This lid closes a robot vacuum's right wheel gear case, which is also the wheel's swing arm, and carries the arm's outer pivot. From the pivot axis (x to the axle, y down, z outboard), the case's rim lies at z 14, with radii of 14.2 mm round x 0 and 16.8 mm round x 17.4 and 52.2, and posts for 2.2 mm screws at (0, ±11.3) and (43.5, ±14.7); 2 mm gear pins at x 17.4 and 34.8 end at z 15.6, their gears' 5.6 mm hubs at z 13.85 and 11.75 with gate marks inside 4.6 mm, and a 28.4 mm wheel turns round x 17.4 up to z 13.6. A 4.4 mm journal at x 52.2 ends at z 15.6, a spring peg at (-4, -23.5), 4 mm across at its root and 3.7 mm in the lid, ends at z 15.4, and the pivot swings 28.6° in an 8.3 mm bore from z 18.1 to 19.9 under about 12 N; 50,000 a year.

Four places on this lid rub without service: the seats of two gear hubs, a journal's bore and the pivot. Acetal suits them, though one hub is acetal too and may only bear lightly, so one moulding does the work of a plate and separate bushes.

The plate is 1.6 mm thick. The gear pins end level with its outer face, so their 2.04 mm holes run on into small closed caps. These two holes alone locate the lid; the screw holes are 2.5 mm and the peg's hole 4.1 mm, so nothing fights the pins. A boss reaches down to z 11.9 for the lower hub. It is 5.7 mm across at most, because the neighbouring wheel passes 3.2 mm from its centre. Reliefs 4.6 mm wide keep the gate marks off the thrust faces.

The pivot is 8 mm across on an 11 mm foot. A hollow, 4.9 mm across in the pivot, leaves the pivot a wall of 1.6 mm. Were it as narrow in the foot, the wall there would be 3 mm, nearly twice the plate, and could sink. So the hollow is 7.8 mm across from z 14 to 16.2, which leaves 1.6 mm round it and under the pivot's shoulder. A lug backs the spring peg's far end.

The model, in build123d:

```python
"""Right gear lid."""

import math
from build123d import *

SIDES = (1, -1)  # left, right
DRAFT = 0.7
CUT = Mode.SUBTRACT
CLEAR = {2.2: 2.5, 2.9: 3.2}
MODULE = 0.6
PINION_TEETH = 12
GEAR_TEETH = 46
CENTRES = MODULE * (PINION_TEETH + GEAR_TEETH) / 2
FACES = (6.8, 2.4, 1.8)
PLANES = (2, 9.1, 11.8)
CASE_T, CASE_H, CASE_R, CASE_NOSE = 1.6, 14, 17, 14.4
GEAR_PIN = 2
JOURNAL_D = 4.4
PIN_Z, PIN_L, PIN_CAP = -0.4, 16, 0.7  # the gear pins are shut in between blind holes
GEAR_HUB, GATE_RELIEF = 5.6, (4.6, 0.4)  # a hub bears on the lid with its rim only, outside the vestige of its gate
ARM = 3 * CENTRES
TRUNNION_D = 8
ARM_SCREWS = [(x, s * y) for x, y in ((0, 11.3), (2.5 * CENTRES, 14.7)) for s in SIDES]
SPRING_PEG = (-4, 23.5)
PEG_D = 4


def polar(r, degrees, centre=(0, 0)):
    return (centre[0] + r * math.cos(math.radians(degrees)), centre[1] + r * math.sin(math.radians(degrees)))


def upright(face):
    return face if face.normal_at().Z > 0 else -face


def outline(corners, radius=0):
    face = upright(Face(Wire.make_polygon([(x, y, 0) for x, y in corners])))
    return face.fillet_2d(radius, face.vertices()) if radius else face


def curve(*steps):
    """A closed outline of lines; a step (via, to) is an arc."""
    here, edges = steps[0], []
    for step in (*steps[1:], steps[0]):
        if isinstance(step[0], tuple):
            edges.append(Edge.make_three_point_arc(here, *step))
            step = step[1]
        elif math.dist(here, step) > 1e-6:
            edges.append(Edge.make_line(here, step))
        here = step
    return upright(Face(Wire(edges)))


def hull(*circles):
    """Tangent outline round circles (centre, radius), taken anticlockwise."""
    pairs = list(zip(circles, (*circles[1:], circles[0])))
    normals = [math.degrees(math.atan2(q[1] - p[1], q[0] - p[0]) - math.acos((r - s) / math.dist(p, q))) for (p, r), (q, s) in pairs]
    steps = []
    for (centre, r), a, b in zip(circles, (normals[-1], *normals), normals):
        steps += [polar(r, a, centre), (polar(r, a + (b - a) % 360 / 2, centre), polar(r, b, centre))]
    return curve(*steps)


def inset(face, amount):
    return upright(Face(face.outer_wire().offset_2d(-amount, kind=Kind.INTERSECTION)))


def prism(face, z0, z1, draft=DRAFT):
    """The sketch extruded from z0 to z1; it narrows on the way by the draft."""
    solid = Solid.extrude(face.moved(Location((0, 0, z0))), (0, 0, z1 - z0))
    if not draft:
        return solid
    walls = [f for f in solid.faces() if abs(f.normal_at().Z) < 0.5]
    return solid.draft(walls, Plane((0, 0, z0), z_dir=(0, 0, z1 - z0)), draft)


def slab(face, z0, z1):
    return prism(face, z0, z1, 0)


def pin(d, z0, z1, draft=0, at=(0, 0)):
    """A round boss or core, d across at z0."""
    base, length = Plane((*at, z0), z_dir=(0, 0, z1 - z0)), abs(z1 - z0)
    if not draft:
        return Solid.make_cylinder(d / 2, length, base)
    return Solid.make_cone(d / 2, d / 2 - length * math.tan(math.radians(draft)), length, base)


def turned(profile, at=(0, 0)):
    """A section of (radius, height) revolved about an upright axis, with its seam at the rear."""
    section = Plane.YZ * (profile if isinstance(profile, Face) else outline(profile))
    return Solid.revolve(section, 360, Axis.Z).moved(Location((*at, 0)))


ARM_AXES = [(ARM - k * CENTRES, 0) for k in range(4)]  # output, second gear, first gear, motor


def arm_outline():
    return hull(((0, 0), CASE_NOSE), (ARM_AXES[2], CASE_R), (ARM_AXES[0], CASE_R), (ARM_AXES[2], CASE_R))


def spring_lug():
    return hull((SPRING_PEG, PEG_D / 2 + 1.4), ((-1.5, 9), 5))


LID_SEATS = (PLANES[1] + FACES[1] + 0.4, CASE_H)


def lid_seats(axes):
    return [pin(GEAR_HUB + 0.1, CASE_H, LID_SEATS[0], 1, axes[1]), *[pin(4.4, CASE_H + CASE_T, PIN_Z + PIN_L + 0.2 + PIN_CAP, at=at) for at in axes[1:3]]]


def lid_bores(axes):
    """Blind holes for the two gear pins, each with a relief for its gear's gate."""
    return [pin(GEAR_PIN + 0.04, z, PIN_Z + PIN_L + 0.2, at=at) + pin(GATE_RELIEF[0], z, z + GATE_RELIEF[1], at=at) for at, z in zip(axes[1:3], LID_SEATS)]


def make_left_gear_lid():
    top = CASE_H + CASE_T
    with BuildPart() as lid:
        add([slab(inset(arm_outline(), 0.15), CASE_H, top), slab(spring_lug(), CASE_H, top), *lid_seats(ARM_AXES)])
        add(turned([(0, top), (5.5, top), (5.4, top + 2.2), (TRUNNION_D / 2, top + 2.2), (TRUNNION_D / 2, top + 4.2), (TRUNNION_D / 2 - 0.4, top + 4.6), (0, top + 4.6)]))
        add([pin(5, CASE_H, top + 3.2, 1), pin(7.8, CASE_H, top + 0.6, 1), pin(JOURNAL_D + 0.2, CASE_H, top, at=ARM_AXES[0])], mode=CUT)  # the pivot's hollow is wider in the foot, so that the foot doesn't sink
        add(lid_bores(ARM_AXES) + [pin(CLEAR[2.2], CASE_H, top, at=at) for at in ARM_SCREWS], mode=CUT)
        add(pin(PEG_D + 0.1, CASE_H, top, at=SPRING_PEG), mode=CUT)  # backs the far end of the spring's peg, with room: only the gear pins locate the lid
    return lid.part


part = make_left_gear_lid()
plane = Plane.XZ

with BuildPart() as other:
    add(part)
    mirror(about=plane, mode=Mode.REPLACE)

result = other.part
```
